- Needed: 120 a year, one for each hollow cam indexer. It closes the housing's rear opening, through which the cam is fitted, and carries a fixed tube for cables.
- Heights are from the flat machine frame behind it, along the horizontal output axis. The housing sits on that frame, and the cover must not hold it off.
- Housing: recess 401 mm across up to a flat seat at 14 mm, then a 355 mm bore up to 40 mm. The seat can be tapped to suit.
- Tube: collar 162 mm across from 1 to 14 mm, then a 155.09 mm seat up to 37 mm, with its own O-ring at 24 mm. It must stay tight, and its collar fixes its height.
- The tube weighs about 11 kg and overhangs the seat, a moment of about 12 N m.
- The cam turns no lower than 67 mm.
- Oil stands up to 70 mm below the axis, so the lower part is always wet. No drips are allowed.

The load is small: a tube's weight and about 0.1 m of oil. What matters is a tight joint and a firm seat for the tube. Plain S355 is enough, turned as a ring, since no seal lip runs on it.

A 354.96 mm spigot centres the cover in the housing. Its O-ring seals against the bore, so tightness doesn't depend on how hard the screws pull.

The tube is shrunk into a 155 mm bore, 0.09 mm smaller than its seat. Warming the cover by 80 °C opens the bore by 155 × 0.000012 × 80 = 0.15 mm, enough to slip the tube in. The collar stops on a shoulder inside a 163 mm recess.

The outer face stays 1 mm clear of the frame. The flange is 13 mm thick, so twelve M8 cap screws can sink 9 mm and still have 4 mm of steel under their heads.

The cover weighs about 25 kg and fits closely. Two M10 jacking holes between the screws press it off its seat.

The model, in CadQuery:

```python
"""Base cover."""

import cadquery as cq

SLIP = 0.04
GAP = 0.5
EDGE = 1
LEAD_IN = 2
GROOVE_W = 4
GROOVE_DEPTH = 2.4
CLEARANCE = {8: 9, 10: 11}
JACK_D = 10
COUNTERBORE = {8: 15, 10: 18}
SINK = {8: 9, 10: 12.5}
TUBE_SEAT_D = 155
TUBE_COLLAR_D = 162
OPENING_D, COVER_D, COVER_SCREWS = 355, 400, (378, 12, 15)
COVER_H, COVER_SEAT_H, COVER_ORING_H, COVER_TOP = 1, 14, 24, 37

outside_r = COVER_D / 2
spigot_r = (OPENING_D - SLIP) / 2
collar_r = TUBE_COLLAR_D / 2 + GAP
seat_r = TUBE_SEAT_D / 2
COVER_OUTSIDE = [
    (outside_r - GAP, COVER_H),
    (outside_r, COVER_H + GAP),
    (outside_r, COVER_SEAT_H),
    (spigot_r, COVER_SEAT_H),
    (spigot_r, COVER_TOP - LEAD_IN),
    (spigot_r - LEAD_IN, COVER_TOP),
]
COVER_INSIDE = [
    (collar_r, COVER_H),
    (collar_r, COVER_SEAT_H),
    (seat_r + EDGE, COVER_SEAT_H),
    (seat_r, COVER_SEAT_H + EDGE),
    (seat_r, COVER_TOP),
]


def oring_groove(d, z):
    """The ring to cut from a spigot for its O-ring."""
    return (
        cq.Workplane("XY", origin=(0, 0, z - GROOVE_W / 2))
        .circle((d + GAP) / 2)
        .circle(d / 2 - GROOVE_DEPTH)
        .extrude(GROOVE_W)
    )


screw_circle_d, screw_count, screw_start = COVER_SCREWS

cover = (
    cq.Workplane("XZ")
    .polyline(COVER_OUTSIDE + COVER_INSIDE[::-1])
    .close()
    .revolve(360, (0, 0, 0), (0, 1, 0))
    .cut(oring_groove(OPENING_D, COVER_ORING_H))
)
cover = (
    cover.faces("<Z")
    .workplane(origin=(0, 0, COVER_H))
    .polarArray(screw_circle_d / 2, screw_start, 360, screw_count)
    .cboreHole(CLEARANCE[8], COUNTERBORE[8], SINK[8])
)
# Two M10 holes on the screw circle, to lift the piece and press it off its seat
cover = (
    cover.faces("<Z")
    .workplane(origin=(0, 0, COVER_H))
    .polarArray(screw_circle_d / 2, 90, 360, 2)
    .hole(JACK_D)
)

result = cover
```
